An infrared range sensor must look straight ahead from under a rover's front beam. Measure from a single M5 fixing point on the beam's underside.

- The beam is 20 mm wide, with its front face 10 mm ahead of the fixing.
- The sensor's back stands upright, 18 mm ahead. Its two 3.2 mm holes are 37 mm apart across the rover and 14.5 mm below the beam.
- The sensor's body is 29.5 mm wide and 13 mm high. Its plug points down from the body, in front of the bracket.
- A bumper arm stands 25 mm to one side.
- Someone may push the sensor's face with 50 N, and its aim must not change.
- It is exposed to damp and grit at the front of the machine.
- Each rover has one on the left and one on the right: 40 a year.

One fold solves this: a flat limb under the beam and an upright face for the sensor. I use 2 mm stainless 304, laser cut, folded and polished, so it needs no paint.

The push gives 50 x 14.5 = 725 N mm. Across the 26 mm limb that is 42 MPa, and beside the 5.5 mm screw hole 53 MPa, well under the steel's yield, so the bracket springs back.

The limb runs from 8 mm behind the screw to 18 mm ahead of it. Below the fold the face widens from 26 to 46 mm to reach both sensor holes. That leaves 2 mm to the bumper arm. The face ends 21 mm below the beam, level with the bottom of the sensor's body. The sensor holes are 3.4 mm, and the lower part's corners are rounded. The shape is symmetrical, so it fits left and right.

CAD program (build123d, mm):

```python
"""Sensor bracket. Origin at its screw, on the beam's underside."""

from build123d import *

SIDES = (-1, 1)
M3_CLEAR = 3.4
M5_CLEAR = 5.5
PLATE_R = 2
BRACKET_T, BRACKET_W, BRACKET_BACK, BRACKET_REACH, BRACKET_FACE, BRACKET_FLARE = 2, 26, 8, 18, (46, 21), (5, 9.5)
SENSOR_DROP = 14.5
SENSOR_HOLES = 37


def bent_section(corners, thickness, radius):
    """A strip in the XZ plane along the corners of its middle line."""
    with BuildSketch(Plane.XZ) as section:
        with BuildLine():
            FilletPolyline(*corners, radius=radius + thickness / 2)
        trace(line_width=thickness)
    return section.sketch


def bracket_face():
    """The sensor's seat, as seen from the front; y = 0 is the beam's underside."""
    half = [(BRACKET_W / 2, -BRACKET_FLARE[0]), (BRACKET_FACE[0] / 2, -BRACKET_FLARE[1]), (BRACKET_FACE[0] / 2, -BRACKET_FACE[1])]
    with BuildSketch() as face:
        Polygon(*[(-x, y) for x, y in half], *reversed(half), align=None)
        fillet(face.vertices().filter_by_position(Axis.Y, -BRACKET_FACE[1], -BRACKET_FLARE[1]), PLATE_R)
        with Locations([(s * SENSOR_HOLES / 2, -SENSOR_DROP) for s in SIDES]):
            Circle(M3_CLEAR / 2, mode=Mode.SUBTRACT)
    return face.sketch


t = BRACKET_T
with BuildPart() as bracket:
    angle = [(BRACKET_BACK, -t / 2), (t / 2 - BRACKET_REACH, -t / 2), (t / 2 - BRACKET_REACH, -BRACKET_FLARE[0])]
    extrude(bent_section(angle, t, t), amount=BRACKET_W / 2, both=True)
    with BuildSketch(Plane.YZ.offset(-BRACKET_REACH)):
        add(bracket_face())
    extrude(amount=t)
    Hole(M5_CLEAR / 2)

result = bracket.part
```
